- Covers the front of a toy robot's right wheel and carries the arm of its claw.
- Datum: the front mounting screw, at the seat's surface. Directions: outward, rearward, up.
- Seat: the end of an 8 mm wide crosswise beam, 12 to 20 mm rearward, which reaches 4 mm outward. M4 screws at 0 and 16 mm rearward; at the front one nothing supports the part from below. Their heads are 7.4 mm across.
- Wheel: 75 mm across, from 15 to 40 mm outward. Its axis is 36 mm rearward and 28 mm below the seat.
- Arm: a flat strip that slopes 6° down toward the front, with its upper face about 18.5 mm above the seat. M4 screws, square to the strip, at 18 mm outward and 1.9 mm forward, and 8 mm further out and back.
- Load: 10 N up at the claw's tip, up to 83 mm outward and 79 forward.
- Children handle the edges. 20,000 a year.

The part must reach from a narrow seat out over a wheel and hold a sloping arm, so it is one Z-shaped sheet: foot, wall and top. It is 2 mm 5052-H32, blanked and bent.

The slope is made in the wall. Its upper bend line runs at 6° to the lower one, so the foot stays flat on its beam while the top droops with the arm. The wall's inner face stands 5.6 mm from the screws, 1.9 mm clear of their heads.

The top reaches 38 mm outward and ends just short of the tyre's crown, about 13 mm above it. A 34 mm flap bends down 48° in front of the wheel. The outer corners of flap and top are cut off, as hands meet them. Blanking and drilling leave the edges square and with burrs, which could cut a child's fingers, so the part is tumbled after drilling until every edge is rounded by about 0.3 mm, and only then anodised. The program leaves this rounding out.

The claw's 10 N bends the wall with a 76 mm lever. Across a row of four holes, whose edges are rounded too, that is 760 / 9.8 mm³ = 78 MPa, against a yield near 190. The foot is bent harder, as only its 8 mm on the beam are clamped: with a lever of 79 mm from the rim of the screw's head, that is 790 / 5.3 mm³ = 149 MPa. It holds, but with a margin of only 1.3. Holes beside the bends are drilled after bending, which would pull them oval.

CAD program (build123d, mm):

```python
"""Right fender, measured from the front hole at the foot's underside: x inward, y rearward, z up."""

from math import cos, radians, sin
from build123d import *

GRID = 8  # toy-brick pitch
EDGE = GRID / 2
HOLE_D = 4.2
SHEET = 2
BEND_R = 2
CORNER_R = 2
FENDER_DROOP = 6  # bent into the wall, so that the foot lies flat on the cross beam
FENDER_L, FENDER_H = 32, 20.5
FENDER_WALL_X = 5.6  # the bend starts 3.6 from the screws, just under the rim of their heads
FENDER_OUT_X, FENDER_TOP_FRONT, FENDER_TOP_REAR = 38, -9, 37
FLAP_L, FLAP_ANGLE, FLAP_CHAMFER = 34, 48, 6
FENDER_RELIEF = 2
ARM_X = 18


def outline(points, radius=0):
    """A polygon with round corners; a point may name its own radius as a third number."""
    area = sum(a[0] * b[1] - a[1] * b[0] for a, b in zip(points, [*points[1:], points[0]]))
    with BuildSketch() as shape:
        Polygon(*[p[:2] for p in points[::1 if area > 0 else -1]], align=None)
        for p in points:
            if r := p[2] if len(p) > 2 else radius:
                fillet(shape.vertices().sort_by_distance((*p[:2], 0))[0], r)
    return shape.sketch


def row(count, pitch=GRID):
    return [(i - (count - 1) / 2) * pitch for i in range(count)]


def polar(r, angle, centre=(0, 0)):
    return centre[0] + r * cos(radians(angle)), centre[1] + r * sin(radians(angle))


def flange(plane, points, holes=(), t=SHEET, hole_d=HOLE_D):
    """A flat, perforated leg of a sheet piece."""
    with BuildSketch() as leg:
        add(outline(points, CORNER_R))
        if holes:
            with Locations(*holes):
                Circle(hole_d / 2, mode=Mode.SUBTRACT)
    extrude(plane * leg.sketch, t, dir=plane.z_dir)


def bend(plane, origin, heading, x0, x1, angle):
    """Bends the sheet that lies on plane, from origin on toward heading; gives the plane of the next leg."""
    start = plane.location * Pos(*origin) * Rot(0, 0, heading - 90)
    pivot = SHEET + BEND_R if angle > 0 else -BEND_R
    section = start * Face(Wire.make_polygon([(x0, 0, 0), (x1, 0, 0), (x1, 0, SHEET), (x0, 0, SHEET)]))
    revolve(section, Axis((0, 0, pivot), (angle, 0, 0)).located(start), abs(angle))
    return Plane(start * Pos(0, 0, pivot) * Rot(angle, 0, 0) * Pos(0, 0, -pivot))


def make_left_fender():
    foot, rise, rear = FENDER_WALL_X - BEND_R, SHEET + BEND_R, FENDER_L - EDGE
    inner, top = FENDER_WALL_X + rise, Plane(Rot(FENDER_DROOP, 0, 0) * Pos(0, 0, FENDER_H - SHEET))

    def on_wall(along, up):
        """From distances along and square to the drooping top, to the wall's own plane."""
        y, z = polar(up, 90 + FENDER_DROOP, polar(along, FENDER_DROOP))
        return -y, z - rise

    with BuildPart() as fender:
        flange(Plane.XY, [(-EDGE, -EDGE), (foot, -EDGE, 0), (foot, rear, 0), (-EDGE, rear)], [(0, k * GRID) for k in range(4)])
        upright = bend(Plane.XY, (foot, 0), 0, -rear, EDGE, 90)
        flange(upright, [(-rear, 0, 0), (EDGE, 0, 0), *[(*on_wall(y, FENDER_H - rise), 0) for y in (-EDGE, rear)]],
               [on_wall(k * GRID, FENDER_H / 2 + z) for k in range(4) for z in row(2)])
        bend(upright, on_wall(0, FENDER_H - rise), 90 - FENDER_DROOP, -rear, EDGE, -90)
        flange(top, [(inner, -EDGE, 0), (inner, FENDER_TOP_FRONT, 0), (FENDER_OUT_X, FENDER_TOP_FRONT, 0), (FENDER_OUT_X, FENDER_TOP_REAR - FLAP_CHAMFER),
                     (FENDER_OUT_X - FLAP_CHAMFER, FENDER_TOP_REAR), (inner, FENDER_TOP_REAR), (inner, rear, 0)],
               [(ARM_X, k * GRID) for k in range(4)] + [(ARM_X + GRID, k * GRID) for k in range(1, 5)] + [(ARM_X + 2 * GRID, 0), (ARM_X - 5.5, 2.5 * GRID)])
        flap = bend(top, (0, FENDER_TOP_FRONT), -90, -FENDER_OUT_X, -inner, -FLAP_ANGLE)
        flange(flap, [(-inner, 0, 0), (-inner + FENDER_RELIEF, 2 * FENDER_RELIEF), (-inner + FENDER_RELIEF, FLAP_L, 3), (FLAP_CHAMFER - FENDER_OUT_X, FLAP_L),
                      (-FENDER_OUT_X, FLAP_L - FLAP_CHAMFER), (-FENDER_OUT_X, 0, 0)])
    return fender.part


with BuildPart() as fender:
    add(make_left_fender())
    mirror(about=Plane.YZ, mode=Mode.REPLACE)

# Not drawn: tumbling after drilling rounds every edge by about 0.3
result = fender.part
```
